- A robot's encoders keep their counts from a small battery board at the back of its base. Design the door that carries this board, so that both come out together for a cell change.
- Datum: the centre of the opening, x across and y up.
- The opening is 74 × 80 mm, in a 4 mm steel panel.
- The panel has M4 threads at (±34, ±46).
- The board is 70 × 76 mm, with 3.2 mm holes at (±30, ±33). Its solder side faces the door and needs at least 5 mm of air.
- Only the board's own weight loads the door.
- Dust and splashes reach the outside; the joint is closed with liquid gasket.
- One per robot, 400 robots a year.

The door has to cover the opening, reach its screws and hold a board that passes through with 2 mm to spare on each side. A flat plate, 84 × 104 × 2 mm with R6 corners, does this. It overlaps the opening by 5 mm at the sides and 12 mm at top and bottom, where the screws sit. That leaves a continuous band for the gasket.

Four 4.5 mm holes take the M4 screws. Four 4.2 mm holes at the board's pattern take pressed M3 standoffs, 10 mm long. They end flush with the outer face, so 8 mm of air remains behind the board. Their bores run through to the outside, so the board screws go in with threadlocker to seal them.

With so little load, 2 mm of mild steel is chosen for a flat joint and enough depth to hold the standoffs. Laser cutting gives both hole patterns from one setting, and powder coat protects the outside.

The part in FreeCAD (millimetres):

```python
"""Battery hatch."""

import FreeCAD as App
import Part
from FreeCAD import Vector

CLEAR = {3: 3.4, 4: 4.5, 5: 5.5, 6: 6.6, 8: 9, 10: 11, 14: 15.5}


def corners(u, v):
    return [(u, v), (-u, v), (-u, -v), (u, -v)]


def oblong(x0, x1, y0, y1, thickness, r):
    """A flat piece on z = 0 with rounded corners."""
    plate = Part.makeBox(x1 - x0, y1 - y0, thickness, Vector(x0, y0, 0))
    upright = [e for e in plate.Edges if abs(e.CenterOfMass.z - thickness / 2) < 1e-6]
    return plate.makeFillet(r, upright)


def holes(places, d, thickness):
    return [Part.makeCylinder(d / 2, thickness + 2, Vector(x, y, -1)) for x, y in places]


THICKNESS = 2
BOARD_SCREWS = corners(30, 33)
STANDOFF = (4.2, 10)
BATTERY_SCREWS = corners(34, 46)

hatch = oblong(-42, 42, -52, 52, THICKNESS, 6)
result = hatch.cut([*holes(BATTERY_SCREWS, CLEAR[4], THICKNESS), *holes(BOARD_SCREWS, STANDOFF[0], THICKNESS)])  # the board comes out with it, on its lead
Part.show(result)
```
